Lower housing of a UV light unit that stands in a drip tray. Datum: middle of its underside; x rearward, y across, z up (mm).

- Ballasts 40 × 176 at x −40 and 30, screwed at y ±95.
- Reflector 250.4 × 334, top at z 116, M3 threads front and rear at y ±120, z 97.
- Lid on the rim at z 130; skirt 256 × 345 inside; M3 screws in the sides at x ±60, z 121.
- Front: switch, 10 mm bush at y −110, z 45; 3 mm pin at y −100.
- Side −y: M16 gland at x 105, z 45.
- Floor: M4 earths at x 108, y −70 and 90; 4 mm tray pegs at y ±150; feet 10 high at x ±110, y ±155.
- 100 N presses on the lid. Water and ethanol run down outside; 32 W of tubes heat inside; no light may escape sideways. 300 a year.

Run-off and stray light both rule out vents in the walls, so this case breathes and drains through its floor, which the feet hold 10 mm above the tray.

It is a box folded from laser-cut 1.5 mm DC01 steel, welded at the corners and powder coated. Outside it is 254 × 343 mm, which leaves the lid's skirt 1 mm a side. Inside it is 251 mm from front to rear, so the reflector drops in with 0.3 mm at each end.

Thirty slots of 30 × 3 mm lie in two rows, at x −80 and 80. The nearest ballast edge is 5 mm away, so none is covered. Together they open about 30 × 88 = 2,640 mm².

The sheet is only three M3 threads thick, so lid and ballast screws get 4.2 mm holes for pressed-in nuts. The reflector carries its own threads, and its screws pass through 3.7 mm holes. The peg holes are 5.3 mm on 4 mm pegs, so the unit lifts off without catching.

CAD program (build123d, mm):

```python
"""UV case. The walls are shut against run-off and light; it breathes and drains through its floor."""

import math
from build123d import *

DEPTH = 381
FOOT_H = 10
LEAN = 7
REAR = 201
T = 1.5
THIN = 1
THICK = 2
BULKHEAD_X = 154
LINTEL_Z = 418
DOOR_T = 26
KNUCKLE = 7
TRAY_Z = 76
CASE_L = 254
CASE_W = 343
CASE_H = 130
SELECTOR_Z = 45
REFLECTOR_Z = 62
FIT = 0.3
M3_CLEAR = 3.4
M5_CLEAR = 5.3
CLINCH_M3 = 4.2
COS = math.cos(math.radians(LEAN))
FRAME_X = DOOR_T + KNUCKLE
FRONT_X = REAR - DEPTH - FRAME_X / COS
CASE_Z = TRAY_Z + T + FOOT_H
LID_Z = CASE_Z + CASE_H + THIN
X, Y, Z = Vector(1, 0, 0), Vector(0, 1, 0), Vector(0, 0, 1)


def place(origin, way, along=None):
    return Location(Plane(origin, x_dir=along, z_dir=way))


def grid(xs, ys, z=0, way=Z):
    return [place((x, y, z), way, X) for x in xs for y in ys]


def both(size):
    return -size / 2, size / 2


FRONT = Pos(FRONT_X, 0, FOOT_H) * Rot(0, LEAN, 0)
CASE = Pos(0, 0, CASE_Z)
LID = Pos(0, 0, LID_Z)
BALLASTS = grid((-40, 30), [0], T)
SELECTOR, SELECTOR_LUG = place((-CASE_L / 2, -110, SELECTOR_Z), -X, Y), Pos(10, 0)
FLEX_IN = place((105, -CASE_W / 2, SELECTOR_Z), -Y, X)
EARTHS = {  # a stud for each end of each earth lead; host: its frame, its thickness, places
    "Bulkhead": (Location(), T, [place((BULKHEAD_X + T, y, 160), X, -Z) for y in (-190, -165, -140, -115)]),
    "Rear cover": (Location(), T, [place((REAR, -100, 130), -X, -Z)]),
    "UV case": (CASE, T, [place((108, y, T), Z, Y) for y in (-70, 90)]),
    "Top frame": (LID, THIN, [place((113, 155, -THIN), -Z, -X)]),
    "Front frame": (FRONT, T, [place((FRAME_X + T, 190, LINTEL_Z + 12), X, -Z)]),
    "Door liner": (FRONT, THICK, [place((DOOR_T, 170, 385), X, -Z)]),
}
TRAY_STUDS = grid([0], both(300))
BALLAST_HOLES = grid([0], both(190))
BALLAST_SCREWS = [b * p for b in BALLASTS for p in BALLAST_HOLES]
REFLECTOR_SCREWS = [place((s * (CASE_L / 2 - T - FIT), y, REFLECTOR_Z + 35), s * X) for s in (-1, 1) for y in both(240)]
LID_SCREWS = [place((x, s * CASE_W / 2, CASE_H - 9), s * Y) for s in (-1, 1) for x in both(120)]


def bent(plane, points, t, length):
    """Sheet whose middle follows the points, with an inside radius of its thickness."""
    with BuildPart() as sheet:
        with BuildSketch(plane):
            with BuildLine():
                FilletPolyline(*points, radius=1.5 * t)
            trace(line_width=t)
        extrude(amount=length / 2, both=True)
    return sheet.part


def channel(plane, width, height, t, length):
    side = (width - t) / 2
    return bent(plane, [(-side, height), (-side, t / 2), (side, t / 2), (side, height)], t, length)


def pan(length, width, height, t):
    """A box folded up from z = 0. Its corners are drawn open, also where they are welded shut"""
    with BuildPart() as box:
        add(channel(Plane.XZ, length, height, t, width - 6 * t))
        add(channel(Plane.YZ, width, height, t, length - 6 * t))
        with BuildSketch(Plane.XY.offset(3 * t)):
            Rectangle(length, width)
            Rectangle(length - 2 * t, width - 2 * t, mode=Mode.SUBTRACT)
            with GridLocations(length - t, width - t, 2, 2):
                Rectangle(t + 0.6, t + 0.6, mode=Mode.SUBTRACT)
        extrude(amount=height - 3 * t)
    return box.part


def drills(places, d, reach=4):
    return [p * Solid.make_cylinder(d / 2, 2 * reach, Plane.XY.offset(-reach)) for p in places]


def stud_holes(host):
    return drills(EARTHS[host][2], 4)


with BuildPart() as case:
    add(pan(CASE_L, CASE_W, CASE_H, T))
    with BuildSketch(), GridLocations(160, 12, 2, 15):
        SlotOverall(30, 3)
    extrude(amount=T, mode=Mode.SUBTRACT)
    add(drills(LID_SCREWS + BALLAST_SCREWS, CLINCH_M3) + drills(REFLECTOR_SCREWS, M3_CLEAR + FIT) + drills(TRAY_STUDS, M5_CLEAR), mode=Mode.SUBTRACT)
    add(drills([SELECTOR], 10.2) + drills([SELECTOR * SELECTOR_LUG], 3.2) + drills([FLEX_IN], 16.2) + stud_holes("UV case"), mode=Mode.SUBTRACT)

result = case.part
```
